Inside a delivery robot's tower, a shelf carries the upper compartment, a plastic tub of about 2.3 kg holding 10 kg, and ties the two side plates together. All positions are in mm from the floor point under the robot's middle, with y rearward and z up. The plates' inner faces are at x ±162, with M4 clearance holes at y -30, 60 and 150, z 628. The tub's underside is at about z 645 over two foam pads, centred on (±70, 30), 6 high when free and 4 high when loaded. The tub's front face is screwed on at x ±100, z 622, against a plane at y -225. A rear panel stands at y 200, and a drawer passes below z 540. The tower should stay light, since it tips more easily when its top is heavy; 3,000 are needed a year.

To keep the tower light, the shelf is 2 mm 5052-H32, laser-cut and bent, with no finish. Its top lies at z 641, which leaves the pads their 4 mm.

The load comes in at the two pads. With the tub's own weight, each passes 60 N to the plate 91 mm away, so the sheet alone would see 60 × 91 = 5,460 N mm. Over the 204 mm of each side flange that is about 40 MPa, well inside the alloy's strength.

Its stiffness would fall short. Taken as a strip 204 mm wide whose ends can turn, the sheet alone would sag 60 × 91² × (3 × 322 - 4 × 91) / (6 × 70,000 × 136) = 5.2 mm under the pads. They have only 2 mm of squeeze to give, so most of the load would hang on the tub's screws. Sheet of 3 mm would still sag 1.6 mm, for about 0.4 kg more. So a channel of the same 2 mm sheet runs under the pads: 30 wide, 20 deep and 310 long, centred on (0, 30). Three 4 mm blind rivets hold its web to the underside at x 0 and ±140, clear of the 110 mm long pads; their heads, less than 2 mm high, stay below the tub. The channel adds about 5,000 mm⁴ to the sheet's 136, so the sag falls to 5.2 × 136 / 5,136 = 0.14 mm, for about 0.1 kg more. From the outer rivets to the side flanges, 21 mm, the sheet bears alone: reckoned only as wide as the channel, it gives another 60 × 21³ / (3 × 70,000 × 20) = 0.13 mm. That leaves the pads about 1.7 mm of their squeeze, and so most of the load. At the outer rivets the same strip, less the 4.1 mm hole, sees 60 × 21 × 6 / (25.9 × 2²) = 73 MPa, more than the 40 MPa above but still well inside the alloy's strength.

Three flanges bend down:
- One on each side, 204 mm long, lies against a side plate and takes three M4 screws in clinch nuts. Wide flanges keep the two plates square to each other.
- One in front, 220 mm wide, gives the tub's face its two threads at y -225 and stiffens the free front edge.

The rear edge ends 4 mm before the panel.

CAD program (CadQuery, mm):

```python
"""Mid deck."""

import cadquery as cq

SIDES = (1, -1)
HALF_L = 245
STEP = 12  # the tub's front face lies this far behind the robot's front
SILL_SCREWS, SILL_DEEP = [(s * 100, 622) for s in SIDES], 8
SHEET = 2
MID_DECK_Z = 639
PLATE_X = 162
POST = 20
POST_Y = (-145, 190)
BULKHEAD_Y = POST_Y[1] + POST / 2
MID_SCREWS = [(y, MID_DECK_Z - 11) for y in (-30, 60, 150)]
CHANNEL, CHANNEL_Y = (310, 30, 20), 30  # under the pads: length, width and depth
RIVET_X, RIVET_HOLE = (-140, 0, 140), 4.1  # for 4 mm blind rivets, clear of the pads
CLINCH = {3: (4.2, 6.3, 1.5), 4: (5.4, 7.9, 2), 5: (6.4, 8.7, 2), 6: (8.7, 11, 4)}  # self-clinching nuts: shank, body, height


def about(middle, size):
    return middle - size / 2, middle + size / 2


def block(x, y, z, edges, radius):
    """Block between the limits in x, y and z, with the selected edges rounded."""
    return (
        cq.Workplane(origin=(x[0], y[0], z[0]))
        .box(x[1] - x[0], y[1] - y[0], z[1] - z[0], centered=False)
        .edges(edges)
        .fillet(radius)
    )


top, front = MID_DECK_Z + SHEET, -HALF_L + STEP + SILL_DEEP
inner, outer = SHEET, 2 * SHEET  # bend radii

deck = block(about(0, 2 * PLATE_X - 12), (front + 7, BULKHEAD_Y - 4), (MID_DECK_Z, top), "|Z", 45)

# side flanges
span, foot = (MID_SCREWS[0][0] - 12, MID_SCREWS[-1][0] + 12), top - 23
sides = block((-PLATE_X, PLATE_X), span, (foot, top), "|Y and >Z", outer).cut(
    block((-PLATE_X + SHEET, PLATE_X - SHEET), span, (foot, MID_DECK_Z), "|Y and >Z", inner)
)

# front flange
span, foot = about(0, 2 * SILL_SCREWS[0][0] + 20), top - 29
sill = block(span, (front, 0), (foot, top), "|X and <Y and >Z", outer).cut(
    block(span, (front + SHEET, 0), (foot, MID_DECK_Z), "|X and <Y and >Z", inner)
)

deck = deck.union(sides).union(sill)
deck = deck.cut(
    cq.Workplane("YZ", origin=(-PLATE_X, 0, 0)).pushPoints(MID_SCREWS).circle(CLINCH[4][0] / 2).extrude(2 * PLATE_X)
)
deck = deck.cut(
    cq.Workplane("XZ", origin=(0, front, 0)).pushPoints(SILL_SCREWS).circle(CLINCH[4][0] / 2).extrude(-SHEET)
)

# a channel keeps the sheet from sagging away under the pads: a piece of its own, riveted on, but drawn as one with the sheet
span, foot = about(0, CHANNEL[0]), MID_DECK_Z - CHANNEL[2]
channel = block(span, about(CHANNEL_Y, CHANNEL[1]), (foot, MID_DECK_Z), "|X and >Z", outer).cut(
    block(span, about(CHANNEL_Y, CHANNEL[1] - 2 * SHEET), (foot, MID_DECK_Z - SHEET), "|X and >Z", inner)
)
deck = deck.union(channel)
deck = deck.cut(
    cq.Workplane(origin=(0, 0, MID_DECK_Z - SHEET))
    .pushPoints([(x, CHANNEL_Y) for x in RIVET_X])
    .circle(RIVET_HOLE / 2)
    .extrude(2 * SHEET)
)

result = deck
```
